A motor's rotor has two toothed cores, each 8.5 mm long, built from thin layers. This is the standard layer.

- Shaft: seat of 9.03 mm before it is knurled, at the centre; each layer passes on about 0.02 N m.
- Stator: bore 32.1 mm, teeth about 0.87 mm wide at a pitch of 7.2°. The radial air gap is 0.05 mm.
- One full step is 1.8°, a quarter of a tooth pitch.
- The layers of a core must hold together before they reach the shaft.
- The cores are pressed on half a tooth pitch apart, so the press needs a way to hold each core's angle.
- A ring magnet, 30 mm across, lies against one end of each core.
- Speed up to 1,000 rpm.
- 1.6 million a year, 32 per motor. The outermost layer of each core is a separate part, with holes right through for the last pegs.

The step fixes the teeth: 360 / (4 x 1.8) = 50. They are separated by gaps 1.15 mm wide and 0.7 deep with round ends, which leaves teeth of about 0.86 mm, matching the stator's.

The sheet is M400-50A, 0.5 mm thick, so 17 layers make a core. A progressive die suits the quantity. The outside is 32 mm, reached by grinding the finished rotor, since stamping alone would not hold a 0.05 mm gap.

The 9 mm bore presses onto the shaft's knurl. Four pegs of 1.5 mm, half the sheet's thickness high, grip pits 0.02 smaller in the next layer. They sit at radius 10.5, well inside the teeth.

Two holes of 2.5 mm at the same radius take pins in the press. These hold each core's angle, so the half-pitch offset comes from the tool and not from the operator's eye.

The model, in FreeCAD:

```python
"""Rotor lamination."""

import math

import FreeCAD as App
import Part
from FreeCAD import Vector

SHEET_T = 0.5
ROTOR_D = 32
ROTOR_TEETH = 50
TOOTH_GAP_W = 1.15  # leaves teeth of 0.43 of the pitch
TOOTH_GAP_DEPTH = 0.7
PEG_D, PEG_H, PEG_GRIP = 1.5, 0.25, 0.02  # half-sheared interlocks
CORE_BORE_D = 9
CORE_HOLE_D = 2.5  # for the pins in the press's anvil and ram, which set the cores half a pitch apart
CORE_HOLE_R = 10.5
TOOTH_PITCH = 360 / ROTOR_TEETH


def polar(r, angle):
    return r * math.cos(math.radians(angle)), r * math.sin(math.radians(angle))


ROTOR_PEG_SPOTS = [polar(CORE_HOLE_R, 45 + 90 * k) for k in range(4)]
ROTOR_HOLE_SPOTS = [polar(CORE_HOLE_R, a) for a in (0, 180)]
ROTOR_GAP_ANGLES = [TOOTH_PITCH * k for k in range(ROTOR_TEETH)]


def tooth_gap_ends(diameter, way):
    """Radii of the centres of a tooth gap's round ends; way is 1 into the stator and -1 into the rotor."""
    return diameter / 2 + way * (TOOTH_GAP_DEPTH - TOOTH_GAP_W / 2), diameter / 2 - way * TOOTH_GAP_W / 2


def tooth_gaps(diameter, way, angles):
    inner, outer = sorted(tooth_gap_ends(diameter, way))
    r = TOOTH_GAP_W / 2
    gap = Part.Face(Part.Wire([
        Part.Arc(Vector(inner, r, 0), Vector(inner - r, 0, 0), Vector(inner, -r, 0)).toShape(),
        Part.LineSegment(Vector(inner, -r, 0), Vector(outer, -r, 0)).toShape(),
        Part.Arc(Vector(outer, -r, 0), Vector(outer + r, 0, 0), Vector(outer, r, 0)).toShape(),
        Part.LineSegment(Vector(outer, r, 0), Vector(inner, r, 0)).toShape(),
    ]))
    return [gap.rotated(Vector(0, 0, 0), Vector(0, 0, 1), a) for a in angles]


def disc(radius, x=0, y=0):
    return Part.Face(Part.Wire(Part.makeCircle(radius, Vector(x, y, 0))))


def rotor_face():
    face = disc(ROTOR_D / 2)
    face = face.cut(tooth_gaps(ROTOR_D, -1, ROTOR_GAP_ANGLES))
    holes = [disc(CORE_BORE_D / 2)]
    holes += [disc(CORE_HOLE_D / 2, x, y) for x, y in ROTOR_HOLE_SPOTS]
    return face.cut(holes)


face = rotor_face()
peg_spots = ROTOR_PEG_SPOTS

sheet = face.extrude(Vector(0, 0, SHEET_T))
sheet = sheet.cut([Part.makeCylinder((PEG_D - PEG_GRIP) / 2, PEG_H, Vector(x, y, 0)) for x, y in peg_spots])
sheet = sheet.fuse([Part.makeCylinder(PEG_D / 2, PEG_H, Vector(x, y, SHEET_T)) for x, y in peg_spots])

result = sheet.removeSplitter()
Part.show(result)
```
